Passes the carry from one counter drum to the next. Heights are from the lower drum's web, on which it stands.

- It turns on a fixed stub, 1.4 mm across, parallel to the drums' axis and 5.25 mm from it. The stub hangs from a roof at 2.9 mm and ends at 0.8.
- Lower drum: a finger 0.6 high, 1.1 wide at its root, reaches 1.6 mm inward from a ring of 14.5 mm bore. The ring is 1.4 high, with a notch 2.6 wide and 0.85 deep above the finger.
- Upper drum: 30 inner teeth, module 0.5, 20 degrees, from 2.2 up.
- In between, it passes a 5.9 mm opening.
- Each pass of the finger must move the upper drum by 36 degrees, either way. Otherwise the ring must hold it still.
- Loads are tiny and there is no oil.
- Four per counter, 4,000 a year.

Three jobs at three heights make three layers in one moulding.

1. **Star, 0.75 mm high:** three slots 1.2 wide take the finger, and each pass turns the pinion by 120 degrees. The layer is 0.15 higher than the finger, so the cam above clears it.
2. **Cam, up to 1.55:** three faces of 7.2 mm radius follow the ring with 0.05 of play and lock the pinion. Each slot lies under a corner of the cam, and that corner swings through the notch during a carry.
3. **Teeth, up to 2.8:** nine of them, since 120 x 9 / 30 = 36 degrees. They start 0.15 above the ring. Their 5.5 mm tips pass the opening.

The length leaves 0.1 of float under the roof. PA6 is tough in such small teeth and runs dry. The 1.5 mm bore is drilled after moulding, which removes the gate, and a 0.2 countersink helps it find the stub.

The part in build123d (millimetres):

```python
"""Pinion. From below: the slotted star that the finger drives, the three-sided locking cam, and the teeth. At rest +x faces the ring."""

from math import acos, cos, degrees, pi, radians, sin, tan
from build123d import *

BREAK = 0.2
BAND_H = 3.6
DRUM_WEB = 0.8
DRUM_HUB_L = 3.8
BAND_TOP = (DRUM_HUB_L + BAND_H) / 2
WEB_TOP = (DRUM_HUB_L + DRUM_WEB) / 2
FINGER_H = 0.6
SLOTS, SLOT_W, STAR_D, HORN_R = 3, 1.2, 3.8, 0.35  # the finger slips off a slot's horn as the pinion comes home
LOCK_D = 14.5
LOCK_PLAY = 0.05
CAM_D = 5.4
CARRY_M = 0.5
CARRY_PRESSURE = 20
DRUM_TEETH = 30
PINION_TEETH = 9
PINION_D = 5.5
PINION_ROOT_D = 3.3
PINION_L, PINION_BORE_D, LAYER_PLAY = 2.8, 1.5, 0.15  # the cam passes over the finger, and the teeth over the ring
STAR_H = FINGER_H + LAYER_PLAY
CAM_TOP = BAND_TOP - WEB_TOP + LAYER_PLAY
CENTRES = CARRY_M * (DRUM_TEETH - PINION_TEETH) / 2


def polar(r, angle):
    return r * cos(radians(angle)), r * sin(radians(angle))


def spur_tooth(teeth, tip_d, thinning):
    """One involute tooth of the carry gearing, on +x, reaching in to the axis."""
    pitch_r = CARRY_M * teeth / 2
    base_r = pitch_r * cos(radians(CARRY_PRESSURE))

    def involute(r):
        angle = acos(base_r / r)
        return tan(angle) - angle

    def flank(r):
        return polar(r, degrees((pi * CARRY_M / 2 - thinning) / 2 / pitch_r + involute(pitch_r) - involute(r)))

    foot, waist, tip = flank(base_r), flank((base_r + tip_d / 2) / 2), flank(tip_d / 2)
    with BuildSketch() as tooth:
        with BuildLine():
            Line((0, 0), foot)
            ThreePointArc(foot, waist, tip)
            mirror(about=Plane.XZ)
            ThreePointArc(tip, (tip_d / 2, 0), (tip[0], -tip[1]))
        make_face()
    return tooth.sketch


tooth = spur_tooth(PINION_TEETH, PINION_D, 0)
with BuildPart() as pinion:
    # Each face of the cam follows the locking ring
    with BuildSketch(Plane.XY.offset(STAR_H)):
        Circle(CAM_D / 2)
        for k in range(SLOTS):
            with Locations(polar(CENTRES, 180 + k * 360 / SLOTS)):
                Circle(LOCK_D / 2 - LOCK_PLAY, mode=Mode.INTERSECT)
    extrude(amount=CAM_TOP - STAR_H)
    # A slot under each corner of the cam
    with BuildSketch(Plane.XY.offset(STAR_H)) as star:
        Circle(STAR_D / 2)
        with PolarLocations(0, SLOTS, 180):
            Rectangle(STAR_D, SLOT_W, align=(Align.MIN, Align.CENTER), mode=Mode.SUBTRACT)
        fillet(star.vertices().sort_by_distance((0, 0, 0))[SLOTS:], HORN_R)
    extrude(amount=-STAR_H)
    with BuildSketch(Plane.XY.offset(CAM_TOP)):
        Circle(PINION_ROOT_D / 2)
        with PolarLocations(0, PINION_TEETH, 180):
            add(tooth)
    extrude(amount=PINION_L - CAM_TOP)
    with Locations((0, 0, PINION_L)):
        CounterSinkHole(PINION_BORE_D / 2, PINION_BORE_D / 2 + BREAK, counter_sink_angle=90)

result = pinion.part
```
